The driver of a ride-on mower reverses with a small foot pedal beside the taller forward pedal. Sizes in mm are from the pedal's pivot axis, which lies 30 above the floor.
- Pivot: the sensor's shaft ends in a square of 10, with an M6 screw to hold the pedal.
- Foot pad: bought, pushed on over a tongue 18 x 6; its middle is 108 ahead and 66 above.
- Return spring: 25 outside, 19 inside, 42 long at rest, standing on the floor 57 ahead.
- Inside the spring a screw's head rises 10 above the floor. It should stop the pedal after 15 degrees.
- At rest the pedal should find its own stop on the floor.
- A boot may stamp on the pad with 600 N.
- One per machine, 1,000 a year, muddy boots.

All the pedal's tasks lie in one plane, so one laser-cut plate of 6 mm S355 can do them without a weld. The thickness follows from the pad's slot.

A square hole of 10.2 mm takes the shaft and turns the sensor without a key. Behind the pivot a flat heel rests on the floor, and the spring holds it there. Ahead, a level seat lies on the spring, and a peg reaches down inside the coils. It keeps the spring in place and meets the screw's head at 15 degrees, so the stop needs no further part.

When a boot stamps with 600 N, the arm bends most over the peg. At the stop the pad's middle has swung to 65 mm ahead of the peg's bearing edge: 600 N x 65 mm = 39 N m. The arm is 19 mm deep there and sees about 108 MPa, under a third of the yield. The end rises as an 18 mm tongue for the pad. Zinc plating protects the plate from wet boots.

The model, in CadQuery:

```python
"""Reverse pedal. Lies low, outside the forward pedal, so that one boot can't cover both.

Drawn flat from the pivot axis: the model's x points ahead and its y up.
"""

import math
import cadquery as cq


def sin(angle):
    return math.sin(math.radians(angle))


def cos(angle):
    return math.cos(math.radians(angle))


def pad(points, start, end):
    """Feature: a sketch, extruded."""
    body = cq.Workplane("XY", origin=(0, 0, start)).polyline([p[:2] for p in points]).close().extrude(end - start)
    for u, v, r in (p for p in points if len(p) > 2):
        body = body.edges(cq.selectors.NearestToPointSelector((u, v, (start + end) / 2))).fillet(r)
    return body


FLOOR_Z = 365
PEDAL_TIPS, PEDAL_SPRINGS = {"Pedal": (190, 205), "Reverse pedal": (108, 66)}, {"Pedal": (85, 60, 8, 8), "Reverse pedal": (57, 42, 4, 5)}

PEDAL_Z, PEDAL_SWING = FLOOR_Z + 30, 15
SPRING_D = 25
SPIGOT_H = 4


def pedal_lever(kind, under, over):
    """Its heel rests on the floor; the peg in its spring meets a screw's head at full travel. under and over: the corners of its two edges."""
    (y, z), (arm, fitted, *_), low = PEDAL_TIPS[kind], PEDAL_SPRINGS[kind], FLOOR_Z - PEDAL_Z
    seat, tip, half = low + fitted, (low + SPIGOT_H + 6 + (arm + 3) * sin(PEDAL_SWING)) / cos(PEDAL_SWING), SPRING_D / 2 + 2
    peg = [(arm - half, seat), (arm - 5, seat), (arm - 3, tip), (arm + 3, tip), (arm + 5, seat), (arm + half, seat)]
    lever = pad([(-42, low, 2), (-24, low, 2), (-8, -16, 6), (20, -16, 12), *peg, *under, (y + 9, z), (y - 9, z), *over, (-14, 14, 13), (-42, low + 10, 6)], 0, 6)
    return lever.cut(cq.Workplane("XY").rect(10.2, 10.2).extrude(6))


y, z = PEDAL_TIPS["Reverse pedal"]

result = pedal_lever("Reverse pedal", [(y + 9, 10, 6)], [(y - 9, 29, 2), (40, 32, 20)])
```
